- Passes the drive of a servo's first wheel on to its second gear. Heights count from this pinion's underside, in mm.
- It turns freely on a hardened 1.2 pin, at up to 2,500 rpm, greased.
- A plastic wheel 0.8 thick surrounds its foot, from height 0 to 0.8, and must drive it without slipping.
- It drives a nylon gear at 6.3 centres, from height 1.05 to 2.15, four times slower. That gear has 32 teeth, module 0.3, pressure angle 22.5°, tooth thickness 0.655, tip 10.63, root 9.29.
- It rests on a fixed boss at height 0. Another gear rests on it at height 2.4, so both ends rub.
- Torque at stall: 15.5 mN m.
- 100,000 a year.

A ratio of four against 32 teeth gives 8 teeth. At 1.8 mm root diameter, a 1.22 mm bore leaves only 0.29 mm of wall, so the piece is steel. The tooth load is 15.5 mN m / 1.11 mm base radius = 14 N.

Metal injection moulding forms teeth and bore together at 100,000 a year. The bore is then sized, to hold 0.02 mm of play on the pin.

The teeth run the full 2.4 mm. The lower 0.8 mm keys the plastic wheel, so no knurl or flat is needed, and the nylon gear meshes above it. They are 0.53 mm thick, which leaves the nylon gear the thicker tooth. The 3.15 mm tip clears the mating root by 6.3 - 1.575 - 4.645 = 0.08 mm.

Both ends are thrust faces, so the gate sits on a tooth's tip, where the wheel buries its stub. A small chamfer breaks the bore's lower edge; the pin comes from above, led in by its own chamfer.

The model, in CadQuery:

```python
"""First pinion."""

from math import atan2, cos, hypot, pi, radians, sin, sqrt, tan
import cadquery as cq

RUNNING = 0.02
END_PLAY, PASSING = 0.15, 0.1  # along a gear's axis; left beside a gear that has floated up
GAP = END_PLAY + PASSING
SMALL_LEAD_IN = 0.15
DECK_Z, DECK_T = 15.0, 0.8
DECK_TOP = DECK_Z + DECK_T
THRUST_H = 0.15
FIRST_PINION = dict(module=0.3, count=8, angle=22.5, thickness=0.53, tip_d=3.15, root_d=1.8)
PIN_D = 1.2
GEAR_BORE = PIN_D + RUNNING
FIRST_Z, FIRST_FACE = DECK_TOP + THRUST_H, 0.8
SECOND_Z, SECOND_FACE = FIRST_Z + FIRST_FACE + GAP, 1.1
THIRD_Z = SECOND_Z + SECOND_FACE + GAP
FIRST_H = THIRD_Z - FIRST_Z


def polar(r, angle):
    return r * cos(angle), r * sin(angle)


def teeth(module, count, angle, thickness, tip_d, root_d, tooth_at):
    """An involute spur gear's outline, with fully rounded roots and a tooth at the given angle."""
    pressure, pitch, reference = radians(angle), 2 * pi / count, module * count
    base, tip, root = reference / 2 * cos(pressure), tip_d / 2, root_d / 2
    involute = lambda a: tan(a) - a
    roll = lambda r: sqrt(max(r ** 2 - base ** 2, 0))
    half = lambda r: thickness / reference + involute(pressure) - involute(atan2(roll(r), base))
    # the root's round touches both flanks, which are radial below the base circle
    gap = pitch / 2 - half(base)
    foot = root / (1 - sin(gap)) * cos(gap)
    radii = [hypot(base, roll(tip) * f) for f in (0, 0.25, 0.45, 0.65, 0.85, 1)]

    first = radians(tooth_at)
    outline = cq.Workplane("XY").moveTo(*polar(foot, first - half(base)))
    for k in range(count):
        a = first + k * pitch
        outline = (
            outline
            .lineTo(*polar(base, a - half(base)))
            .spline([polar(r, a - half(r)) for r in radii[1:]], includeCurrent=True)
            .threePointArc(polar(tip, a), polar(tip, a + half(tip)))
            .spline([polar(r, a + half(r)) for r in radii[-2::-1]], includeCurrent=True)
            .lineTo(*polar(foot, a + half(base)))
            .threePointArc(polar(root, a + pitch / 2), polar(foot, a + pitch - half(base)))
        )
    return outline.close()


height = FIRST_H
bore = GEAR_BORE
tooth_at = 180

pinion = (
    teeth(**FIRST_PINION, tooth_at=tooth_at)
    .extrude(height)
    .faces(">Z")
    .workplane(origin=(0, 0, 0))
    .hole(bore)
)

# the bore's lower rim
result = pinion.edges(cq.selectors.NearestToPointSelector((0, 0, 0))).chamfer(SMALL_LEAD_IN / 2)
```
